Each cell of a fuel cell stack needs its hydrogen side sealed between a membrane and a metal plate, both 248 x 84 mm. The plate's beads hold the two 0.6 mm apart, and the gas, at 0.5 bar, has to pass freely between those beads from one supply slot to the other. With the plate's centre as datum, the slots are 6 x 72 mm at 116 mm to each side. Six clamping rods in 6 mm sleeves cross at 0 and 92 mm to each side, 31 mm above and below; the beads reach 37.4 mm up and down but leave a bay 9 mm to each side of every rod, from 22.6 mm outward. Stacks are built 50 a year with 72 cells each, so 3,600 pieces.

One frame must seal the rim and six rods, yet leave both slots open to the beaded field. So it has a single large window that takes in the slots, and a tongue that reaches in from the edge at each rod.

The sheet is 0.8 mm silicone. The beads stop the squeeze at 0.6 mm, which is 25%, whatever the rods' tension. The rim is 3.1 mm wide above and below, just outside the last beads, and 5 mm at the ends.

Each tongue is 12.4 mm wide round a 6.2 mm hole, so the rod too has 3.1 mm of seal about it, and it fits the 18 mm bay with 2.8 mm on each side for gas. Its tip is rounded at 6 mm.

A steel-rule die cuts outline, window and holes together, so they always lie true to each other.

The model, in CadQuery:

```python
"""Anode gasket."""

import cadquery as cq

CELL = (248, 84)
GASKET_T = 0.8
GASKET_W = 3.1
RODS = [(x, y) for x in (-92, 0, 92) for y in (-31, 31)]
ROD_HOLE_D = 6.2
MANIFOLD_X, MANIFOLD, CELL_CORNER = 116, (72, 6), 3


def outline(points, height):
    """A closed polygon, extruded; the third number rounds that corner."""
    body = cq.Workplane("XY").polyline([p[:2] for p in points]).close().extrude(height)
    for x, y, radius in points:
        body = body.edges(cq.selectors.NearestToPointSelector((x, y, height / 2))).fillet(radius)
    return body


def gasket_window():
    """From manifold to manifold, round a tongue at each tie rod."""
    x, y, ring = MANIFOLD_X + MANIFOLD[1] / 2, CELL[1] / 2 - GASKET_W, ROD_HOLE_D / 2 + GASKET_W
    tongues = [corner for u, v in RODS if v < 0 for corner in ((u - ring, -y, 1), (u - ring, v + ring, 6), (u + ring, v + ring, 6), (u + ring, -y, 1))]
    half = [(-x, -y, 2), *tongues, (x, -y, 2)]
    return half + [(-u, -v, radius) for u, v, radius in half]


result = (
    cq.Workplane("XY")
    .box(*CELL, GASKET_T, centered=(True, True, False))
    .edges("|Z")
    .fillet(CELL_CORNER)
    .cut(outline(gasket_window(), GASKET_T))
    .faces(">Z")
    .workplane(origin=(0, 0, 0))
    .pushPoints(RODS)
    .hole(ROD_HOLE_D)
)
```
